A robot's turning column needs a peg that pushes a sliding stop block at the end of its travel, in either direction. The peg hangs from a 50 mm bore, 36 mm deep, at 320 mm radius from the column's axis; an M12 thread continues up from the bore's floor. Taking the bore's mouth as datum, the block's top lies 12 mm below it and a fixed plate lies 43.5 mm below. The drive can press with 12 kNm, which is 37.5 kN at the peg. It works behind a guard, and it goes in from below before the column is set on its base. One per robot, 60 a year.

The bore should take the blow, and the screw should only keep the peg from falling out. I therefore make a plain peg, 49.96 mm in diameter and 76 mm long: 36 mm sits in the bore and 40 mm hangs below, 3.5 mm clear of the plate.

It overlaps the block by 28 mm, so the push acts about 26 mm below the mouth. That makes 37.5 kN × 26 mm = 975 Nm. At the mouth, with the screw hole taken out, the bending stress is about 80 MPa, which C45 carries without hardening.

A 13.5 mm hole runs through for an M12 screw. Its 20 mm counterbore is 14 mm deep, so the head stays inside and ends well short of the loaded section. The peg is turned from bar, with 1 mm chamfers to lead it in, and blackened.

The model, in FreeCAD:

```python
"""Stop pin. It stands in a bored boss of the column, which takes the blow; the screw only keeps it in.

z runs up along the peg's own axis, and the bore's mouth lies at z = 230.
"""

import FreeCAD as App
import Part
from FreeCAD import Vector

CLEARANCE = {3: 3.4, 4: 4.5, 5: 5.5, 6: 6.6, 8: 9, 10: 11, 12: 13.5, 16: 17.5, 20: 22, 24: 25}
COUNTERBORE = {5: 10, 6: 11, 8: 15, 10: 18, 12: 20, 16: 26}
SEAT_PLAY = 0.04  # comes off every spigot
STOP_PIN = {"d": 50, "z": (190, 266), "sunk": 14}

bottom, top = STOP_PIN["z"]
start = Vector(0, 0, bottom)

# The peg, with a lead-in on both ends
peg = Part.makeCylinder((STOP_PIN["d"] - SEAT_PLAY) / 2, top - bottom, start)
rims = [e for e in peg.Edges if isinstance(e.Curve, Part.Circle)]
peg = peg.makeChamfer(1, rims)

# The screw's hole, with its head sunk in the lower end
screw_hole = Part.makeCylinder(CLEARANCE[12] / 2, top - bottom, start)
head_seat = Part.makeCylinder(COUNTERBORE[12] / 2, STOP_PIN["sunk"], start)

result = peg.cut(screw_hole).cut(head_seat)
Part.show(result)
```
